- Two knobs pull this part down onto a battery's lid, 250 N each, for years. It must spread that load and keep the lid from shifting.
- Datum: centre of the lid's top face, x lengthwise.
- Lid: 260 x 173 mm. Keep clear of posts near the corners, 20 mm or more in from the edges; vents within y = ±45; and handle straps over both ends, 110 wide and 3 thick.
- Rods: upright at x = ±150, y = 0, 7.94 mm over the thread, with 0.8 mm chamfered tips that may stand 3 mm aside when the part is lowered on.
- Knob feet: 20.5 mm across, landing at z = 5.5. Each has 20 radial grooves, 0.3 deep, with long ramps over 70% of the pitch for tightening.
- Room: 380 x 210 mm.
- Salt spray and acid; no conducting path between the posts.
- Quantity: 40,000 a year.

The part must insulate, resist acid and stay stiff, so it is injection moulded in glass-filled polypropylene.

A 252 x 145 mm window leaves a 14 mm ledge on each long side, clear of the posts. A pad on one side stops at y = 51, outside the vents. The ends are cut back 119 mm wide for the straps.

That cut makes each end a beam: 125 N x 59.5 mm = 7.4 Nm. A flat end of the ledge's 5.5 mm would see about 84 MPa beside the rod hole, so the ends are boxes, 22 mm deep at the rods and open below for the mould.

A skirt surrounds the lid with 3.5 mm of play across, and three ribs at each corner leave 6 mm lengthwise. The rod tubes flare to 14 mm and gather a tip that stands 3.8 mm aside; a cone leads on to the 9 mm hole. Each seat carries 20 teeth that nest in the knobs' grooves.

CAD program (FreeCAD, mm):

```python
"""Frame. Here z = 0 is the skirt's foot, 16.5 mm below the lid's top face; x and y are as in the brief."""

import FreeCAD as App
import Part
from FreeCAD import Vector
import math

WALL, DRAFT, RIB_DRAFT, CREASE_R = 2.5, 2, 0.75, 2.5
ROD_X = 150
FRAME_PLAN = (163.5, 142.5, 91, 8)
FRAME_H = 22
LEDGE_Z = 16.5
SHOULDER = ((0, 431, 241, 25), (FRAME_H, 253, 164, 8))  # a blunt pyramid: height, length, width, corner radius
RIM_L, RIM_W, RIM_R, RIM_EDGE, RIM_BLEND = 285, 166, 17, 1.5, 1.5
SEAT_X, SEAT_R, SEAT_BLEND = 162, 53, 3
WINDOW_L, WINDOW_W, WINDOW_R, BEVEL = 252, 145, 7, 4.5
PAD_ROOT, PAD_TIP, PAD_Y, PAD_R = 106, 58, 51, 20
PANEL_L, PANEL_W, PANEL_Y, PANEL_DEPTH = 52, 15, 69.5, 0.2
HANDLE_L, HANDLE_W, HANDLE_R, HANDLE_EDGE = 274, 119, 4, 1
LID_L, LID_W, LID_R, LID_EDGE = 271, 176.5, 2, 1.2
LID_RIB_L, LID_RIB_W, LID_RIB_Y, LID_RIB_PITCH = 5, 3, 71.5, 9.5
TUBE_D, TUBE_BORE, TUBE_MOUTH, WEB_T = 16, 11, 14, 3.5
BOX_WALL, BOX_TIP_R = 3, 2.1
GATE_D, GATE_H, RAIL_GATE, SEAT_GATE = 2.4, 0.3, (0, 79.5), (141, 11)
SEAT_T, SEAT_HOLE_D, LEAD_IN = 3.5, 9, 20
TEETH = 20
TOOTH_H, TOOTH_RAMP = 0.3, 0.7  # height, and the ramp's share of the pitch
HUB_D = 20.5
RODS = [(-ROD_X, 0), (ROD_X, 0)]
GATES = [(i * x, i * y) for x, y in (RAIL_GATE, SEAT_GATE) for i in (1, -1)]
THROAT_Z = FRAME_H - SEAT_T
ORIGIN, UP = Vector(0, 0, 0), Vector(0, 0, 1)


def lean(height, angle=DRAFT):
    return height * math.tan(math.radians(angle))


def outline(arcs, z=0, grow=0):
    """Closed wire of arcs joined by lines, offset outward by grow.

    An arc is its centre x and y, its radius (negative if hollow) and the outward normal's angles at start and end.
    """
    curves = []
    for x, y, radius, start, end in arcs:
        angles = [math.radians(a) for a in (start, (start + end) / 2, end)]
        curves.append([Vector(x + (radius + grow) * math.cos(a), y + (radius + grow) * math.sin(a), z) for a in angles])
    edges = []
    for curve, following in zip(curves, curves[1:] + curves[:1]):
        edges.append(Part.Arc(*curve).toShape())
        if curve[2].distanceToPoint(following[0]) > 1e-6:
            edges.append(Part.makeLine(curve[2], following[0]))
    return Part.Wire(edges)


def prism(arcs, height, taper, z=0, grow=0):
    """Drafted prism on an outline, narrowing upward if taper is positive."""
    return Part.makeLoft([outline(arcs, z, grow), outline(arcs, z + height, grow - lean(height, taper))], True, True)


def both_ends(arcs):
    """The arcs of half an outline, and the same turned half round."""
    return arcs + [(-x, -y, radius, start + 180, end + 180) for x, y, radius, start, end in arcs]


def rounded(length, width, radius):
    """Arcs of a rectangle with rounded corners."""
    x, y = length / 2 - radius, width / 2 - radius
    return both_ends([(x, y, radius, 0, 90), (-x, y, radius, 90, 180)])


def bow_circle(plan):
    """Centre x and radius of the bowed end at +x."""
    bow, x, y, _ = plan
    radius = ((bow - x) ** 2 + y ** 2) / (2 * (bow - x))
    return bow - radius, radius


def bowed(plan):
    """Outline of the frame: straight sides, bowed ends."""
    _, _, y, radius = plan
    centre, bow_r = bow_circle(plan)
    turn = math.asin((y - radius) / (bow_r - radius))
    x = centre + (bow_r - radius) * math.cos(turn)
    turn = math.degrees(turn)
    return both_ends([
        (centre, 0, bow_r, -turn, turn),
        (x, y - radius, radius, turn, 90),
        (-x, y - radius, radius, 90, 180 - turn),
    ])


def serration(bore, across):
    """The teeth of seat and knob, which nest: tightening rides up their long ramps, and undoing must climb their steeper backs."""
    sections = []
    for d in (bore, across):
        width = lean(d, 180 / TEETH - 0.2)
        corners = [Vector(d / 2, -width / 2, 0), Vector(d / 2, width / 2, 0), Vector(d / 2, width * (0.5 - TOOTH_RAMP), TOOTH_H)]
        sections.append(Part.makePolygon(corners + corners[:1]))
    tooth = Part.makeLoft(sections, True, True)
    return [tooth.rotated(ORIGIN, UP, i * 360 / TEETH) for i in range(TEETH)]


def shouldered(inset=0):
    """The frame's drafted skirt under a hipped shoulder, which falls lowest at the bowed ends."""
    body = Part.makeLoft([outline(rounded(*size), z - inset) for z, *size in SHOULDER], True, True)
    body = body.common(prism(bowed(FRAME_PLAN), FRAME_H + 1, DRAFT, 0, -inset))
    if not inset:
        crease = [e for e in body.Edges if all(1 < v.Z < FRAME_H - 1 for v in e.Vertexes)]
        body = body.makeFillet(CREASE_R, crease)
    return body


def window():
    """The frame's opening, with the pad that reaches over the lid."""
    x, y = WINDOW_L / 2 - WINDOW_R, WINDOW_W / 2 - WINDOW_R
    turn = math.atan2(WINDOW_W / 2 - PAD_Y, (PAD_ROOT - PAD_TIP) / 2)
    setback = PAD_R * math.tan(turn / 2)
    turn = math.degrees(turn)
    root_x, root_y = PAD_ROOT / 2 + setback, WINDOW_W / 2 - PAD_R
    tip_x, tip_y = PAD_TIP / 2 - setback, PAD_Y + PAD_R
    return [
        (x, -y, WINDOW_R, 270, 360),
        (x, y, WINDOW_R, 0, 90),
        (root_x, root_y, PAD_R, 90, 90 + turn),
        (tip_x, tip_y, -PAD_R, 90 + turn, 90),
        (-tip_x, tip_y, -PAD_R, 90, 90 - turn),
        (-root_x, root_y, PAD_R, 90 - turn, 90),
        (-x, y, WINDOW_R, 90, 180),
        (-x, -y, WINDOW_R, 180, 270),
    ]


def lid_room(height, taper):
    """The room for the battery's lid, let out at each end for its handle."""
    room = prism(rounded(LID_L, LID_W, LID_R), height, taper)
    room = room.makeFillet(LID_EDGE, [e for e in room.Edges if e.CenterOfMass.z > height - 0.01])
    return room.fuse(prism(rounded(HANDLE_L, HANDLE_W, HANDLE_R), height, taper)).removeSplitter()


def end_hollow():
    """Each end is a box, open below and rounded where its walls meet, with the rod's tube webbed to both."""
    seat = Part.makeCone(SEAT_R - WALL, SEAT_R - WALL - lean(THROAT_Z), THROAT_Z, Vector(SEAT_X - SEAT_R, 0, 0))
    hollow = shouldered(WALL).fuse(seat).removeSplitter()

    centre, bow_r = bow_circle(FRAME_PLAN)
    tip_x, reach = LID_L / 2 + BOX_WALL + BOX_TIP_R, bow_r - BOX_WALL - BOX_TIP_R
    turn = math.acos((tip_x - centre) / reach)
    tip_y = reach * math.sin(turn)
    turn = math.degrees(turn)
    box = [
        (centre, 0, bow_r - BOX_WALL, -turn, turn),
        (tip_x, tip_y, BOX_TIP_R, turn, 180),
        (tip_x, -tip_y, BOX_TIP_R, 180, 360 - turn),
    ]
    hollow = hollow.common(prism(box, FRAME_H, RIB_DRAFT))
    handle = rounded(HANDLE_L + 2 * WALL, HANDLE_W + 4 * WALL, HANDLE_R + WALL)
    hollow = hollow.cut(prism(handle, FRAME_H, -RIB_DRAFT))

    tube = Part.makeCone(TUBE_D / 2, TUBE_D / 2 + lean(FRAME_H, RIB_DRAFT), FRAME_H, Vector(ROD_X, 0, 0))
    x, foot, head = -FRAME_PLAN[0], WEB_T / 2, WEB_T / 2 + lean(FRAME_H, RIB_DRAFT)
    section = Part.makePolygon([
        Vector(x, -foot, 0), Vector(x, foot, 0), Vector(x, head, FRAME_H), Vector(x, -head, FRAME_H), Vector(x, -foot, 0),
    ])
    web = Part.Face(section).extrude(Vector(2 * FRAME_PLAN[0], 0, 0))
    return hollow.cut(tube).cut(web)


def funnel():
    """The rod's way through the frame: a flared mouth, the tube's bore and a cone into the seat's hole, with no step to catch its tip."""
    mouth, bore, hole = TUBE_MOUTH / 2, TUBE_BORE / 2, SEAT_HOLE_D / 2
    neck, slope = bore - lean(LEDGE_Z, RIB_DRAFT), math.tan(math.radians(LEAD_IN))
    points = [(0, 0), (mouth, 0), (bore, (mouth - bore) / slope), (neck, THROAT_Z - (neck - hole) / slope), (hole, THROAT_Z),
              (hole + lean(SEAT_T, RIB_DRAFT), FRAME_H), (0, FRAME_H), (0, 0)]
    profile = Part.Face(Part.makePolygon([Vector(x, 0, z) for x, z in points]))
    return profile.revolve(ORIGIN, UP, 360).translated(Vector(ROD_X, 0, 0))


def rimmed():
    """The shoulder with its raised rim and seats, whose blended foot runs out toward the long sides."""
    shoulder = shouldered()
    seat_x, blend_x, reach = SEAT_X - SEAT_R, RIM_L / 2 + SEAT_BLEND, SEAT_R + SEAT_BLEND
    turn = math.acos((blend_x - seat_x) / reach)
    blend_y = reach * math.sin(turn)
    turn = math.degrees(turn)
    x, y = RIM_L / 2 - RIM_R, RIM_W / 2 - RIM_R
    plan = both_ends([
        (seat_x, 0, SEAT_R, -turn, turn),
        (blend_x, blend_y, -SEAT_BLEND, turn, 0),
        (x, y, RIM_R, 0, 90),
        (-x, y, RIM_R, 90, 180),
        (-blend_x, blend_y, -SEAT_BLEND, 180, 180 - turn),
    ])

    top = prism(plan, FRAME_H / 2, DRAFT, FRAME_H / 2)
    top = top.makeFillet(RIM_EDGE, [e for e in top.Edges if e.CenterOfMass.z > FRAME_H - 0.01])
    top = top.fuse(shoulder)

    # The foot is where the rim's wall meets the shoulder
    rim = prism(plan, FRAME_H, DRAFT, FRAME_H / 2)
    body = shoulder.fuse(rim)
    foot = []
    for e in body.Edges:
        middle = Part.Vertex(e.valueAt((e.FirstParameter + e.LastParameter) / 2))
        if all(s.distToShape(middle)[0] < 0.001 for s in (shoulder, rim)):
            foot.append(e)
    body = body.makeFillet(RIM_BLEND, foot)

    above = Part.makeBox(400, 300, 2 * FRAME_H, Vector(-200, -150, FRAME_H - RIM_EDGE))
    return body.cut(above).fuse(top.common(above)).removeSplitter()


frame = rimmed()

# Bevelled window, and the ledge under it that bears on the lid
sections = ((LEDGE_Z - 1, 0), (FRAME_H - BEVEL, 0.1), (FRAME_H, BEVEL))
frame = frame.cut(Part.makeLoft([outline(window(), z, grow) for z, grow in sections], True, True))
frame = frame.cut(lid_room(LEDGE_Z, RIB_DRAFT))

# Cut-outs for the battery's handle, and the sunk panel on the pad
cutout = prism(rounded(HANDLE_W / 2, HANDLE_W, HANDLE_R), FRAME_H, -DRAFT, LEDGE_Z, -lean(LEDGE_Z, RIB_DRAFT))
for i in (1, -1):
    frame = frame.cut(cutout.translated(Vector(i * (HANDLE_L / 2 - HANDLE_W / 4), 0, 0)))
opening = []
for e in frame.Edges:
    c = e.CenterOfMass
    if c.z > FRAME_H - 0.01 and WINDOW_L / 2 + BEVEL + 0.01 < abs(c.x) < HANDLE_L / 2 and abs(c.y) < HANDLE_W / 2:
        opening.append(e)
frame = frame.makeFillet(HANDLE_EDGE, opening)
frame = frame.cut(Part.makeBox(PANEL_L, PANEL_W, PANEL_DEPTH, Vector(-PANEL_L / 2, PANEL_Y - PANEL_W / 2, FRAME_H - PANEL_DEPTH)))

# Three ribs at each corner
rib = prism(both_ends([((LID_RIB_L - LID_RIB_W) / 2, 0, LID_RIB_W / 2, -90, 90)]), LEDGE_Z, -RIB_DRAFT)
ribs = [rib.translated(Vector(x, y + i * LID_RIB_PITCH, 0))
        for x in (-LID_L / 2, LID_L / 2) for y in (-LID_RIB_Y, LID_RIB_Y) for i in (-1, 0, 1)]
frame = frame.fuse(ribs).removeSplitter()

# Hollow ends, rod holes and toothed seats
for hollow in (end_hollow(), funnel()):
    for angle in (0, 180):
        frame = frame.cut(hollow.rotated(ORIGIN, UP, angle))
teeth = [tooth.translated(Vector(x, y, FRAME_H)) for tooth in serration(SEAT_HOLE_D + 0.2, HUB_D - 0.2) for x, y in RODS]
frame = frame.fuse(teeth)
gates = [Part.makeCylinder(GATE_D / 2, GATE_H, Vector(x, y, FRAME_H)) for x, y in GATES]
frame = frame.fuse(gates).removeSplitter()

result = frame
Part.show(result)
```
